A robot vacuum sweeps dirt from the wall toward its inlet with a spinning side brush. I need the hub that carries the bristles on the right-hand side.

Datum: the shaft's axis, heights from the floor.

- Shaft: 7 mm, with a shoulder at 18.5, then a 4.9 mm square down to 15.9. A 2.2 mm screw enters it from below.
- Three nylon tufts, each 53 long, 4.6 wide and 2 high. The tips must sweep a radius of 70 and press lightly on the floor.
- The body's underside above is at 20 out to radius 13, then slopes down to 14 at radius 25.

It turns anticlockwise seen from above, at 150 rpm with 0.02 N m; the motor is cut back at 0.08 N m. It hits chair legs, rug edges and cables, and owners replace it themselves. Make 60,000 a year.

A hub that keeps hitting chair legs should give way, so it is TPU, moulded straight over the tufts. Each tuft is held for 7 mm in a sleeve of 6.4 × 4 mm, which can bend with a knock.

The sleeves end 21 mm from their roots and slope down by 15°. Left free, the tips would hang nearly 3 mm below the floor; the floor bends them up, and that is their pressure. Each sleeve is set 6 mm to the leading side of the axis, so the bristles trail and slide over obstacles. A blocked tip pushes with only 0.08 / 0.07 = 1.1 N.

The middle is a disc about 19 mm across and 5.5 mm thick, 1.5 mm below the body. A 5.0 mm square socket, 2.6 mm deep, takes the drive. The screw's head sits in a recess underneath. A ring groove round the socket keeps the walls even.

The model, in OpenSCAD:

```openscad
// Right brush hub.

$fn = 96;
eps = 0.01;

DRAFT = 1;
CLEAR = 2.5;  // for the 2.2 screw
DRIVE_SQUARE = 4.9;
HUB_R = 9;
BRUSH_HUB_Z = [13, 18.5];
ARM_OFFSET = 6;
ARM_ROOT = [4, 15.6];
ARM_SLOPE = 15;
// length, width, height
SLEEVE = [21, 6.4, 4];
TUFT = [53, 4.6, 2];
TUFT_START = 14;

z0 = BRUSH_HUB_Z[0];
z1 = BRUSH_HUB_Z[1];

// The arc that rounds corner p between its neighbours a and b, anticlockwise.
function rounded(a, p, b, r, steps = 24) =
    let (
        u = (a - p) / norm(a - p),
        v = (b - p) / norm(b - p),
        half = acos(u * v) / 2,
        c = p + (u + v) / norm(u + v) * r / sin(half),
        s = p + u * r / tan(half) - c,
        start = atan2(s[1], s[0]),
        turn = 180 - 2 * half
    )
    [for (i = [0:steps])
        let (t = start + turn * i / steps)
        c + r * [cos(t), sin(t)]];

module centred(length, width, radius = 0) {
    if (radius > 0)
        offset(r = radius) offset(delta = -radius)
            square([length, width], center = true);
    else
        square([length, width], center = true);
}

// Outlines in (y, z), drawn out along x.
module along_x(x0, x1) {
    translate([x0, 0, 0])
        rotate([90, 0, 90])
            linear_extrude(height = x1 - x0)
                children();
}

// Along each of the three arms, which trail a little and slope down to the floor.
module arm_frames(side) {
    for (k = [0:2])
        rotate([0, 0, 120 * k])
            translate([ARM_ROOT[0], -side * ARM_OFFSET, ARM_ROOT[1]])
                rotate([0, ARM_SLOPE, 0])
                    children();
}

module hub_body() {
    foot = [HUB_R + 0.4, z0];
    waist = [HUB_R + 0.6, ARM_ROOT[1] - 1];
    rim = [HUB_R + 0.2, z1];
    rotate_extrude()
        polygon(concat(
            [[0, z0]],
            rounded([0, z0], foot, waist, 1),
            [waist],
            rounded(waist, rim, [0, z1], 1.5),
            [[0, z1]]
        ));
}

// The groove around the drive boss; the draft narrows it towards its floor.
module ring_pocket() {
    floor_z = z0 + 2;
    inset = (z1 - floor_z) * tan(DRAFT);
    outer = 14.6 / 2;
    inner = 10.4 / 2;
    rotate_extrude()
        polygon([
            [inner + inset, floor_z],
            [outer - inset, floor_z],
            [outer, z1],
            [outer, z1 + eps],
            [inner, z1 + eps],
            [inner, z1]
        ]);
}

module right_brush_hub() {
    difference() {
        union() {
            hub_body();
            arm_frames(-1)
                along_x(-1, SLEEVE[0])
                    centred(SLEEVE[1], SLEEVE[2], 0.8);
        }
        arm_frames(-1)
            along_x(TUFT_START, SLEEVE[0] + eps)
                centred(TUFT[1], TUFT[2]);
        ring_pocket();
        translate([0, 0, z1 - 2.6])
            linear_extrude(height = 2.6 + eps)
                centred(DRIVE_SQUARE + 0.1, DRIVE_SQUARE + 0.1, 0.3);
        translate([0, 0, z0 - eps])
            cylinder(d = 5, h = 1.4 + eps);
        translate([0, 0, z0 - eps])
            cylinder(d = CLEAR, h = z1 - z0 + 2 * eps);
    }
}

right_brush_hub();
```
